- Joins a kettle's handle to its spout, and carries the hinge of the cap that shuts the spout.
- Datum: "out" is measured along the spout from the body's surface, "up" from the spout's axis toward the handle.
- Spout: a tube 31 mm across, of 0.5 mm stainless, with its end 34 mm out.
- Two 2 mm pins cross it: the cap's at 25.8 out and 26 up, the handle's at 16.4 out and 22.3 up.
- The cap's two lugs are 16.5 mm over their outsides and must swing freely. The cap must lie flat on the spout's end.
- The handle's cheeks stand 20.4 mm apart at the cap's pin and close in toward the body, to 20.1 mm at 7 mm out. A roof lies 28.5 mm up, as far as 20.5 mm out.
- A spring leaf 16 mm wide rests against the side toward the spout and pushes the cap away from it with up to 55 N, leaning 30 to 40° outward.
- The handle adds 22 N. Steam and splashes.
- 100,000 a year.

Two pins, a spring's rest and a seat on the spout all fit one U of strip. I stamp it in a progressive die from 1.2 mm stainless 304, which spot welds to the spout.

The U is 19.5 mm wide. That leaves 0.45 mm a side within the handle's cheeks at the cap's pin, 0.3 mm at the end toward the body and, at 17.1 mm inside, 0.3 mm a side round the cap's lugs. The spring's leaf lies on the floor between the ears.

The floor's middle is curved to the tube's 15.5 mm radius over 10° each way, so it sits without rocking for welding. The flats beside it lead to ears bent at an inner radius of one thickness.

All four pin holes are 2.2 mm. The cap's are set 0.1 mm nearer the body than the pin's nominal place, since the spring lifts the cap about that much in the hinge's play. At 55 N the bearing stress is 55 / (2 × 2 × 1.2) = 11 MPa.

The part in CadQuery (millimetres):

```python
"""Front bracket."""

from math import cos, radians, sin
import cadquery as cq

SPOUT_R = 15.5
PIVOT, ANCHOR = (26, 25.8), (22.3, 16.4)  # Y, Z of the cap's pin and of the handle's pin
PIN_D, PIN_HOLE = 2, 2.2
FORK_T, FORK_W, FORK_FROM, FORK_TO = 1.2, 19.5, 7.4, 27.5  # front bracket, in the spout's frame
EAR, EAR_CORNER = [(24.5, 12), (29.6, 25), (29.6, 29.8)], 3
SADDLE = 10  # half of its wrap on the spout


def polar(length, angle, center=(0, 0)):
    return (center[0] + length * cos(radians(angle)), center[1] + length * sin(radians(angle)))


FORK_FLAT = (FORK_W / 2 - 2 * FORK_T - (SPOUT_R + 2 * FORK_T) * sin(radians(SADDLE))) / cos(radians(SADDLE))
BEND = (  # centre of the bend between the flat and the ear
    FORK_W / 2 - 2 * FORK_T,
    (SPOUT_R + 2 * FORK_T) * cos(radians(SADDLE)) - FORK_FLAT * sin(radians(SADDLE)),
)
PIN_PLAY = PIN_HOLE - PIN_D
EAR_PIVOT = (PIVOT[0], PIVOT[1] - PIN_PLAY / 2)  # set back by what the spring lifts the cap in that play, so that the cap lies flat

# A U on the spout that takes both pins, so that the cap hinges true to the lip however the handle sits
fork = (
    cq.Workplane("XY", origin=(0, 0, FORK_FROM))
    .moveTo(0, SPOUT_R)
    .threePointArc(polar(SPOUT_R, 90 - SADDLE / 2), polar(SPOUT_R, 90 - SADDLE))
    .lineTo(*polar(2 * FORK_T, -90 - SADDLE, BEND))
    .threePointArc(polar(2 * FORK_T, -(90 + SADDLE) / 2, BEND), polar(2 * FORK_T, 0, BEND))
    .lineTo(*polar(FORK_T, 0, BEND))
    .threePointArc(polar(FORK_T, -(90 + SADDLE) / 2, BEND), polar(FORK_T, -90 - SADDLE, BEND))
    .lineTo(*polar(SPOUT_R + FORK_T, 90 - SADDLE))
    .threePointArc(polar(SPOUT_R + FORK_T, 90 - SADDLE / 2), (0, SPOUT_R + FORK_T))
    .close()
    .extrude(FORK_TO - FORK_FROM)
)
ear = (
    cq.Workplane("YZ", origin=(FORK_W / 2, 0, 0))
    .polyline([(BEND[1], FORK_FROM), *EAR, (BEND[1], FORK_TO)])
    .close()
    .extrude(-FORK_T)
    .edges("|X and (not <Y)")
    .fillet(EAR_CORNER)
    .pushPoints([EAR_PIVOT, ANCHOR])
    .circle(PIN_HOLE / 2)
    .cutBlind(-FORK_T)
)
bracket = fork.union(ear).mirror("YZ", union=True)

result = bracket
```
